The moving deck of a driving simulator is a welded steel tube frame that needs a top surface to step on. With x across and y forward from the machine's centre, the frame is 1,486 mm wide from y = −625 to −340, then tapers by 30° a side to y = 755. M6 threads lie at y = −606 (x ±380, ±660), −250 (±330, ±600), 120 (±240, ±380) and 638 (±60). No opening in the frame is wider than 332 mm across its short side. Eight M10 cockpit bolts rise at x = ±115, y = −565, −300, −15 and 120. Six 60 mm bearing housings reach 3 mm into the surface layer, at (±48, 705), (±600, −417) and (±648, −333), and their covers must come out upward. A motion sensor needs M5 threads at x = −95, y = 522 and 618. One person of 100 kg stands anywhere. Six a year.

Every kilogram here is moved by the legs, so I choose aluminium: 6061-T6 plate, 6.35 mm thick, which weighs 23 kg. A foot of 981 N in the middle of the 332 mm gap, taken as a strip as wide as it is long, gives 81 N m and about 36 MPa. The same thickness takes the sensor's M5 threads directly.

The outline, the holes and the 4 mm corner radii are laser-cut in one pass; only the two sensor holes are tapped afterwards. The plate follows the frame's edge, so nothing overhangs.

Fourteen 6.6 mm holes take the screws to the frame and eight 11 mm holes pass the cockpit's bolts. Over each bearing housing is a 64 mm opening. It clears the 60 mm body by 2 mm a side where that reaches into the plate, and lets the cover be pulled without lifting the deck plate. Powder coating finishes the surface.

CAD program (CadQuery, mm):

```python
"""Deck plate."""

import math
import cadquery as cq

MIDDLE_Y = -15
UPPER_R, UPPER_GAP = 720, 96  # upper joints: three pairs under the deck
CLEAR = {3: 3.4, 4: 4.5, 5: 5.5, 6: 6.6, 8: 9, 10: 11, 16: 17.5}  # ISO 273 medium


def pairs(*points):
    """Each point and its mirror image across x = 0."""
    return [(s * p[0], *p[1:]) for p in points for s in (-1, 1)]


ACCESS_D = 64
TAB = 8
DECK_TUBE = (38.1, 50.8, 3, 5)
DECK_T = 6.35
DECK_X, DECK_REAR, DECK_WAIST, DECK_FRONT, DECK_TAPER = 743, -625, -340, 755, 30
DECK_CROSS_Y = (-250, 120, 638)
TUB_BOLT_X = 115
TUB_BOLT_Y = (-565, -300, -15, 120)
DECK_SCREWS = [(-660, -380, 380, 660), (-600, -330, 330, 600), (-380, -240, 240, 380), (-60, 60)]  # along the rear tube and each cross tube
SENSOR_AT, SENSOR_SIZE = (-95, 570), (50, 80, 24)

LEG_PAIRS = [(270, -1), (270, 1), (30, -1), (30, 1), (150, -1), (150, 1)]  # bearing of a leg's lower pair, and its side


def upper_at(bearing, s):
    """Centre of the upper joint on side s of a leg."""
    a = math.radians(bearing + 60 * s)
    x, y = UPPER_R, -s * UPPER_GAP / 2
    return (x * math.cos(a) - y * math.sin(a), x * math.sin(a) + y * math.cos(a) + MIDDLE_Y)


UPPER_AT = [upper_at(a, s) for a, s in LEG_PAIRS]
DECK_W = DECK_TUBE[0]


def deck_x(y):
    """Half the deck's width at y, along its slanted edge."""
    return DECK_X - (y - DECK_WAIST) * math.tan(math.radians(DECK_TAPER))


DECK_OUTLINE = [(-DECK_X, DECK_REAR), (DECK_X, DECK_REAR), (DECK_X, DECK_WAIST), (deck_x(DECK_FRONT), DECK_FRONT), (-deck_x(DECK_FRONT), DECK_FRONT), (-DECK_X, DECK_WAIST)]
DECK_TUBE_Y = (DECK_REAR + DECK_W / 2, *DECK_CROSS_Y)
DECK_PLATE_SCREWS = [(x, y) for xs, y in zip(DECK_SCREWS, DECK_TUBE_Y) for x in xs]
SENSOR_SCREWS = [(SENSOR_AT[0], SENSOR_AT[1] + s * (SENSOR_SIZE[1] / 2 + TAB)) for s in (-1, 1)]
TUB_BOLTS = pairs(*[(TUB_BOLT_X, y) for y in TUB_BOLT_Y])

result = (
    cq.Workplane("XY")
    .polyline(DECK_OUTLINE)
    .close()
    .extrude(DECK_T)
    .edges("|Z")
    .fillet(4)
    .faces(">Z")
    .workplane(origin=(0, 0, 0))
    .pushPoints(DECK_PLATE_SCREWS)
    .circle(CLEAR[6] / 2)
    .pushPoints(TUB_BOLTS)
    .circle(CLEAR[10] / 2)
    .pushPoints(SENSOR_SCREWS)
    .circle(5 / 2)
    .pushPoints(UPPER_AT)
    .circle(ACCESS_D / 2)
    .cutThruAll()
)
```
